This plug clamps the diaphragms of a gas valve and guides the button that works them. Heights are from the upper face of the diaphragm rims, in mm.
- Rims: flat from diameter 18 to 20, lying on a steel ledge. They must seal metal to metal against helium. When open, the dome inside them rises 0.75.
- Valve body: bore 20.3, ending at height 2.3.
- Clamp nut: flat roof at height 4.3, bearing outside diameter 16, with 17 kN. Its inside leaves 22.5 across.
- Button: shank 6.9; flange 11 across, its upper face at 1.55 when shut. It must be stopped after a 0.6 lift.
- Gas from a cracked diaphragm comes up past the shank and must get out under the nut's roof.
- The clamp is undone and remade in service. Number needed: 8,000 a year.

Sealing metal to metal needs a narrow, hard line. The bead is 0.4 wide on a mean diameter of 18.4, so 17 kN on 23 mm² presses at about 700 MPa. Annealed stainless would crush, hence 17-4PH, turned and then age hardened.

Inside the bead a 2.5 radius leads into a dish 0.7 deep, so the diaphragms meet no sharp edge and have room to rise. The button's flange sits in a recess 11.6 across with its roof at 2.15, exactly 0.6 above the flange. Bead and roof are cut in one chucking, because their distance helps to set the stroke.

The top flange is 22 across and 1.5 thick. Its underside stays 0.5 above the body, so the whole clamp load goes through the bead. A slot 2 wide and 0.5 deep in the top, from radius 4.5 to the edge, carries leaking gas out under the nut.

CAD program (OpenSCAD, mm):

```openscad
// Bonnet. Its hard bead pinches the diaphragms' rims on the ledge; it guides the button and ends its stroke.

$fn = 96;
eps = 0.01;

EDGE = 0.3;  // broken edge
PLAY = 0.1;  // comes off every sliding shaft
LEDGE_Z = 29.5;
LEDGE_D = 20.3;
DISC_T = 0.1;
DOME_D = 18;
DOME_H = 0.75;
STROKE = 0.6;  // ends where the button's flange meets the bonnet
BUTTON_D = 7;
BUTTON_FLANGE = 1.4;

BONNET_H = 4.3;
BONNET_FLANGE_D = 22;
BONNET_FLANGE = 1.5;
BONNET_DISH = 0.7;
BONNET_RECESS_D = 11.6;

// sealing bead, pressed on the rims with about 700 MPa
PINCH_W = 0.4;
PINCH_H = 0.2;
PINCH_ROUND = 2.5;

// vents the room over the diaphragms, out under the nut's roof
SLOT_W = 2;
SLOT_DEPTH = 0.5;
SLOT_X = 5.5;

SHUT_Z = LEDGE_Z + DOME_H - STROKE;  // middle of the diaphragm's underside when shut
BONNET_Z = LEDGE_Z + 2 * DISC_T;
BUTTON_Z = SHUT_Z + 2 * DISC_T;
BONNET_RECESS = BUTTON_Z + BUTTON_FLANGE + STROKE - BONNET_Z;

BONNET_R = (LEDGE_D - PLAY) / 2;

// rounding between the dish and the flat of the bead
PINCH_R = DOME_D / 2 - EDGE;
DISH_ANGLE = atan2(BONNET_DISH, PINCH_R - BONNET_RECESS_D / 2);
ROUND_X = PINCH_R + PINCH_ROUND * tan(DISH_ANGLE / 2);
ROUND_STEPS = 8;

BONNET_OUTSIDE = [
    [DOME_D / 2 + PINCH_W, 0],
    [BONNET_R, PINCH_H],
    [BONNET_R, BONNET_H - BONNET_FLANGE],
    [BONNET_FLANGE_D / 2, BONNET_H - BONNET_FLANGE],
    [BONNET_FLANGE_D / 2, BONNET_H - EDGE],
    [BONNET_FLANGE_D / 2 - EDGE, BONNET_H]
];

BONNET_INSIDE = [
    [BUTTON_D / 2, BONNET_H],
    [BUTTON_D / 2, BONNET_RECESS + EDGE],
    [BUTTON_D / 2 + EDGE, BONNET_RECESS],
    [BONNET_RECESS_D / 2, BONNET_RECESS],
    [BONNET_RECESS_D / 2, BONNET_DISH],
    for (i = [0 : ROUND_STEPS])
        let (a = DISH_ANGLE * (1 - i / ROUND_STEPS))
        [ROUND_X - PINCH_ROUND * sin(a), PINCH_ROUND * (1 - cos(a))]
];

module vent_slot() {
    translate([0, 0, BONNET_H - SLOT_DEPTH])
        linear_extrude(SLOT_DEPTH + eps)
            hull()
                for (x = [SLOT_X, BONNET_FLANGE_D / 2 + SLOT_W])
                    translate([x, 0])
                        circle(d = SLOT_W);
}

module bonnet() {
    difference() {
        rotate_extrude()
            polygon(concat(BONNET_OUTSIDE, BONNET_INSIDE));
        vent_slot();
    }
}

bonnet();
```
